Please design the lower half of a small gearbox that turns a robot vacuum's corner brush. It stands on a ledge; datum is the ledge's top, on the brush's axis, with x toward the motor.

- Output gear: tip radius 10.9 mm, underside at z 1.9. Its 7 mm shaft points down and runs in our part.
- The ledge is 2.8 mm thick with an 11.3 mm hole. Below it, the turning brush hub leaves 13 mm diameter down to z −10.
- Two fixed 2 mm steel pins at x 13.5 and 26.5 start at z 0 and 1.5. Cluster gears on them, pinion down, start at z 2.1 and 5.6; their wheels, tip radius 10.4 mm, start at z 5.8 and 9.3.
- The motor stands on the cover at x 39.5; its 2 mm shaft points down and ends at z 7.8. Its loose pinion ends at z 9.0 and must not slide off.
- Cover face: z 13.2. Two 2.9 mm screws at (20, ±16) pass cover and case into bosses that end at z 11.6, where they are 5.7 mm wide; they widen downward with 0.6° of draft.

The brush takes 0.018 N m at 120 rpm, 0.06 at a stall. Dust and damp come from below. Annual need: 60,000.

The case has to keep three gear centres true and serve as the brush's bearing. Glass-filled PA6 is stiff, holds pressed pins and carries a slow plain shaft, so no bush is needed. At a stall the output teeth push with only 0.06 / 0.0105 = 5.7 N.

The body is a tub with 1.6 mm walls, shaped like a belt round both end axes. Inside it leaves about 0.5 mm round the largest gear. An 11 mm boss reaches down through the ledge to z −7.5, which gives the shaft 9 mm of bearing and a long, narrow path against dust.

The pins are pressed into 1.98 mm holes. Their bosses rise to z 2.0 and 5.5, just under their gears, and so set the gears' heights. A hollow post under the motor ends at z 8.7, 0.3 mm below the pinion, and keeps it on its shaft.

Two ears at the rim, 1.6 mm thick, rest on the bosses. A plain wall would pass each boss with only 16 − 2.85 − 13.08 = 0.07 mm, less than mouldings vary, so the tub could jam before the ears are down. The outside of the wall therefore has a hollow 0.2 mm deep and 5 mm wide under each ear, down to the rounded lower edge; that makes the gap 0.27 mm and leaves 1.4 mm of wall. The mould parts at the rim: the inside draws upward, and the outside with its boss downward.

The model, in build123d:

```python
"""Side gear case."""

import math
from build123d import *

THIN = 1.6  # walls, floor and ears
DRAFT = 0.6
SCREW = 2.9
SMALL_SCREW = 2.2
CLEAR = {SCREW: 3.3, SMALL_SCREW: 2.6}
PIN_PRESS = 1.98
PINION_TEETH = 12
PINION_Z = 2.3
SIDE_MODULE = 0.5
SIDE_TEETH = 40
SIDE_OUT_TEETH = 42
SIDE_DEPTH, SIDE_LEVEL, SIDE_CASE_R, SIDE_SHAFT_D = 13.2, 3.5, 13, 7
SIDE_EARS, SIDE_PIN_Z = [(20, 16), (20, -16)], (0, 1.5)
HOLLOW_W, HOLLOW_DEPTH = 5, 0.2  # in the wall's outside, beside the screw bosses


def centres(module, *counts):
    """Centre distance of two gears."""
    return module * sum(counts) / 2


def polar(radius, angle, x=0, y=0):
    return x + radius * math.cos(math.radians(angle)), y + radius * math.sin(math.radians(angle))


SIDE_PINS = [centres(SIDE_MODULE, PINION_TEETH, SIDE_OUT_TEETH) + k * centres(SIDE_MODULE, PINION_TEETH, SIDE_TEETH) for k in (0, 1)]
SIDE_MOTOR_U = SIDE_PINS[1] + centres(SIDE_MODULE, PINION_TEETH, SIDE_TEETH)
SIDE_CASE_SHAPE = [(0, SIDE_CASE_R), (SIDE_MOTOR_U, SIDE_CASE_R)]


def rect(x0, x1, y0, y1, radius=0, grow=0):
    with BuildSketch() as sketch:
        with Locations(((x0 + x1) / 2, (y0 + y1) / 2)):
            Rectangle(abs(x1 - x0) + 2 * grow, abs(y1 - y0) + 2 * grow)
        if radius:
            fillet(sketch.vertices(), radius + grow)
    return sketch.sketch


def discs(diameter, places=((0, 0),)):
    with BuildSketch() as sketch:
        with Locations(*places):
            Circle(diameter / 2)
    return sketch.sketch


def belt(circles, grow=0):
    """The outline of a belt round circles (x, radius) that lie along x."""
    circles = [(x, r + grow) for x, r in circles]
    turns = [180, *(math.degrees(math.acos((a[1] - b[1]) / (b[0] - a[0]))) for a, b in zip(circles, circles[1:])), 0]
    with BuildSketch() as sketch:
        with BuildLine():
            for k, (x, r) in enumerate(circles):
                CenterArc((x, 0), r, turns[k + 1], turns[k] - turns[k + 1])
                if k:
                    Line(polar(circles[k - 1][1], turns[k], circles[k - 1][0]), polar(r, turns[k], x))
            mirror(about=Plane.XZ)
        make_face()
    return sketch.sketch


def drafted(sketch, z0, z1, angle=DRAFT, plane=Plane.XY, end_r=0):
    """The sketch at z0, extruded to z1 and narrowing by the draft angle on the way (widening, if it is negative); end_r rounds its edges at z1."""
    solids, way = [], plane.z_dir * math.copysign(1, z1 - z0)
    for face in sketch.faces():
        solid = Solid.extrude(plane.offset(z0) * face, plane.z_dir * (z1 - z0))
        sides = [f for f in solid.faces() if abs(f.normal_at().dot(way)) < 0.5]
        solid = solid.draft(sides, Plane(plane.offset(z0).origin, z_dir=way), angle) if angle else solid
        solids.append(solid.fillet(end_r, solid.faces().sort_by(Axis((0, 0, 0), way))[-1].edges()) if end_r else solid)
    return solids


def pad(*extrusion, **options):
    add(drafted(*extrusion, **options))


def pocket(*extrusion, **options):
    add(drafted(*extrusion, **options), mode=Mode.SUBTRACT)


def holes(diameter, places, z0, z1, plane=Plane.XY):
    pocket(discs(diameter, places), z0, z1, 0, plane)


def pinion_collar(at, root, end):
    pad(discs(4.8, [(at, 0)]), root, end)
    holes(2.8, [(at, 0)], root, end)


def side_ears():
    return discs(7.4, SIDE_EARS) + rect(SIDE_EARS[0][0] - 3, SIDE_EARS[0][0] + 3, -SIDE_EARS[0][1], SIDE_EARS[0][1])


pins = [(u, 0) for u in SIDE_PINS]
with BuildPart() as case:
    pad(belt(SIDE_CASE_SHAPE, 0.1), SIDE_DEPTH, 0, end_r=1.5 * THIN)
    for x, y in SIDE_EARS:  # hollows that clear the screw bosses; the ears close them at the top
        pocket(rect(x - HOLLOW_W / 2, x + HOLLOW_W / 2, math.copysign(SIDE_CASE_R + 0.1 - HOLLOW_DEPTH, y), y), SIDE_DEPTH, 0, -DRAFT)
    pad(side_ears(), SIDE_DEPTH - THIN, SIDE_DEPTH, 0)
    pocket(belt(SIDE_CASE_SHAPE, -THIN + 0.1), SIDE_DEPTH, THIN, end_r=THIN / 2)
    pad(discs(SIDE_SHAFT_D + 4), 0, -7.5)
    pocket(discs(SIDE_SHAFT_D + 0.2), THIN, -7.5)
    for k, pin in enumerate(pins):
        pad(discs(4.6, [pin]), THIN, THIN + 0.4 + k * SIDE_LEVEL)
        holes(PIN_PRESS, [pin], SIDE_PIN_Z[k], SIDE_DEPTH)
    pinion_collar(SIDE_MOTOR_U, THIN, SIDE_DEPTH + THIN - PINION_Z - SIDE_LEVEL - 0.3)
    holes(CLEAR[SCREW], SIDE_EARS, SIDE_DEPTH - THIN, SIDE_DEPTH)

result = case.part
```
